- Closes the outer end of a drone's arm tube and carries a position lamp there.
- Datum: the tube's end face; z points outward.
- Tube: 35 mm outside, 32 mm bore, as drawn and not machined inside.
- Two M3 × 12 screws come in from opposite sides at z = -8, through a clamp whose flanks are 20.5 mm from the axis. They should also pin clamp and tube together.
- Lamp board: 26 mm round, 1.6 mm thick, with two M2.5 × 6 screws 18 mm apart. Two 1.5 mm leads reach it through the tube.
- Lens: a clear dome, 34 mm outside and 30 mm inside at its rim, glued on with its rim at z = 4.
- Rain, spray and washing.
- Quantity: 1,800 a year.

This is a stepped plug, turned in one piece from 6061-T6 and then drilled and tapped.

The spigot is 31.6 mm across and 13 mm long. The tube's bore is raw, so it gets 0.4 mm of play, and the cross screws hold it. They reach to 8.5 mm from the axis. With a central hole of 12 mm they find 7.3 mm of thread in the wall and stay 2.5 mm clear of the leads.

A flange 38 mm across and 4 mm thick covers the tube's end and gives the lens a seat with a 2 mm rim outside it for the adhesive. Inside the lens a 29 mm step centres it and lifts the board to z = 7.

The board's two M2.5 threads are 6 mm deep, 9 mm from the axis. Their drilled ends stop near z = -1, well short of the cross screws.

Fitted dry, the holder would let water creep in under the flange and at the cross screws, run through the 0.2 mm gap round the spigot and reach the back of the board through the central hole. The spigot and the flange's underside are therefore coated with neutral-cure silicone when the holder goes in. It fills the gap and gives off no acid that would attack the aluminium or the board. It can't be trusted to keep the cross screws from shaking loose, so they get threadlocker, which seals their threads as well. A short M3 set screw, sunk in each cross hole, keeps the silicone out of the thread while the holder goes in, and is then taken out through the clamp.

CAD program (FreeCAD, mm):

```python
"""Lamp holder."""

import FreeCAD as App
import Part
from FreeCAD import Vector

LEAD_IN = 0.5
RAW_PLAY = 0.4
OUTER_D = 35
TUBE_WALL = 1.5
TUBE_PAST_ROTOR = 40
LAMP_SCREW_X = 32
LAMP_BOARD_SCREW = 9
LAMP_SEAT = 7
LENS_SEAT = 4
LAMP_SPIGOT_R = OUTER_D / 2 - TUBE_WALL - RAW_PLAY / 2
LAMP_SECTION = [
    (6, LAMP_SEAT), (14, LAMP_SEAT), (14.5, LAMP_SEAT - LEAD_IN), (14.5, LENS_SEAT), (18.5, LENS_SEAT), (19, LENS_SEAT - LEAD_IN), (19, 0),
    (LAMP_SPIGOT_R, 0), (LAMP_SPIGOT_R, -12), (LAMP_SPIGOT_R - 1, -13), (6, -13)]


def turned(section):
    """A half section (radius, z) revolved about Z."""
    points = [Vector(r, 0, z) for r, z in section]
    face = Part.Face(Part.makePolygon(points + points[:1]))
    return face.revolve(Vector(0, 0, 0), Vector(0, 0, 1), 360)


def rod(d, start, along, length):
    return Part.makeCylinder(d / 2, length, Vector(*start), Vector(*along))


COARSE = {2.5: 0.45, 3: 0.5, 4: 0.7, 5: 0.8, 6: 1}


def drill_depth(size, depth, pitch=None):
    """A tap drill goes three pitches past the thread."""
    return depth + 3 * (pitch or COARSE[size])


def tapped(size, start, along, depth, pitch=None):
    """The room of a blind tapped hole: thread, tap drill and its point."""
    core, floor = (size - (pitch or COARSE[size])) / 2, drill_depth(size, depth, pitch)
    section = [(0, -1), (size / 2, -1), (size / 2, depth), (core, depth), (core, floor), (0, floor + 0.6 * core)]
    place = App.Placement(Vector(*start), App.Rotation(Vector(0, 0, 1), Vector(*along)))
    return turned(section).transformed(place.toMatrix())


LAMP_TAP = 6

# spigot and flange's underside go in with neutral-cure silicone, the cross screws with threadlocker: both keep water from the board

part = turned(LAMP_SECTION)
part = part.cut(rod(3, (0, -OUTER_D / 2, LAMP_SCREW_X - TUBE_PAST_ROTOR), (0, 1, 0), OUTER_D))
for x in (-LAMP_BOARD_SCREW, LAMP_BOARD_SCREW):
    part = part.cut(tapped(2.5, (x, 0, LAMP_SEAT), (0, 0, -1), LAMP_TAP))

result = part
Part.show(result)
```
